A delivery robot's lidar, 170 g with a 60 mm square case, has to stand 76 mm above the underside of the robot's 5 mm bottom plate, and must come out downward, together with its stand, for service. Taking the lidar's axis at that underside as datum, the plate has an opening 88 mm wide that runs from 33 ahead to 57 behind, and four M4 threads at 52 to each side, 10 ahead and behind; the lidar has four M3 threads, 6 deep, on a 28 mm square in its base, and its plug needs the space behind the case. The stand sees floor shocks and splashes from mopping, and 2,000 are made a year.

Since everything leaves downward, the feet must lie under the plate and the rest must pass through the opening. That gives a hat section: two feet, two legs and a flat top, bent from one strip of 2 mm steel 38 mm wide. The lidar weighs 170 g, so stiffness comes easily.

The legs stand 80 mm apart at the feet and 60 at the top, measured on the sheet's middle line. They clear the 88 mm opening, the narrower top enters first, and the lean gives the bending punch more room inside. The strip stays 38 mm wide, so the space behind the case is left to the plug.

Four 4.5 mm holes in the feet and four 3.4 mm holes in the top take the screws, all driven from below. Laser cutting and a press brake need no tooling of their own, and powder coat keeps mop water off the steel.

CAD program (FreeCAD, mm):

```python
"""Lidar stand. Its feet lie under the bottom plate: four screws let it down through the plate, with the lidar on it.
The origin is on the lidar's axis at the plate's upper face, 5 above the underside; the front is -y."""

import math

import FreeCAD as App
import Part
from FreeCAD import Vector

SIDES = (1, -1)  # left, right
PLATE_Z = 110
PLATE_T = 5
PLATE_TOP = PLATE_Z + PLATE_T
LIDAR_Y = -200
LIDAR_Z = 186
LIDAR_PITCH = 14
STAND_FOOT = 52
SENSOR_T = 2


def corners(size, inset):
    """The four holes of a board."""
    return [(sx * (size[0] / 2 - inset), sy * (size[1] / 2 - inset)) for sx in SIDES for sy in SIDES]


CLEAR = {2.5: 2.9, 3: 3.4, 4: 4.5, 5: 5.5, 6: 6.6, 10: 11}  # clearance holes


def mirrored(points):
    return [(s * x, y) for s in SIDES for x, y in points]


LIDAR_THREADS = corners((2 * LIDAR_PITCH, 2 * LIDAR_PITCH), 0)
STAND_SCREWS = mirrored([(STAND_FOOT, LIDAR_Y + k * 10) for k in SIDES])
LIDAR_SCREWS = [(x, y + LIDAR_Y) for x, y in LIDAR_THREADS]


def holes(z, groups, depth=20):
    """Drills, upright and reaching both ways from a height, for groups of (diameter, points)."""
    return [Part.makeCylinder(d / 2, depth, Vector(x, y, z - depth / 2)) for d, points in groups for x, y in points]


def folded(points, t, width):
    """A strip of sheet along a middle line in the XZ plane; its bends have an inner radius of one thickness."""
    radius = t + t / 2
    middle = [Vector(x, -width / 2, z) for x, z in points]

    def side(offset):
        """The edges of one face of the sheet, with their two ends."""

        def shift(direction):
            return Vector(-direction.z, 0, direction.x) * offset

        edges = []
        start = here = middle[0] + shift((middle[1] - middle[0]).normalize())
        for before, corner, after in zip(middle, middle[1:], middle[2:]):
            a = (corner - before).normalize()
            b = (after - corner).normalize()
            half = a.getAngle(b) / 2
            setback = radius * math.tan(half)
            first = corner - a * setback + shift(a)
            mid = corner + (b - a).normalize() * (radius / math.cos(half) - radius) + shift((a + b).normalize())
            last = corner + b * setback + shift(b)
            edges += [Part.LineSegment(here, first).toShape(), Part.Arc(first, mid, last).toShape()]
            here = last
        end = middle[-1] + shift((middle[-1] - middle[-2]).normalize())
        edges.append(Part.LineSegment(here, end).toShape())
        return edges, start, end

    upper, upper_start, upper_end = side(t / 2)
    lower, lower_start, lower_end = side(-t / 2)
    end_edge = Part.LineSegment(upper_end, lower_end).toShape()
    start_edge = Part.LineSegment(lower_start, upper_start).toShape()
    outline = Part.Wire(upper + [end_edge] + lower[::-1] + [start_edge])
    return Part.Face(outline).extrude(Vector(0, width, 0))


def hat(foot, span, top, low, high, t):
    """The middle line of a hat section: half widths over the feet, between the legs and of the top."""
    half = [(foot, low + t / 2), (span, low + t / 2), (top, high + t / 2)]
    return [(-u, v) for u, v in half] + half[::-1]


part = folded(hat(STAND_FOOT + 8, STAND_FOOT - 12, 30, -PLATE_T - SENSOR_T, LIDAR_Z - PLATE_TOP - SENSOR_T, SENSOR_T), SENSOR_T, 38)
drills = holes(0, [(CLEAR[4], [(x, y - LIDAR_Y) for x, y in STAND_SCREWS])])
drills += holes(LIDAR_Z - PLATE_TOP, [(CLEAR[3], [(x, y - LIDAR_Y) for x, y in LIDAR_SCREWS])])

result = part.cut(drills)
Part.show(result)
```
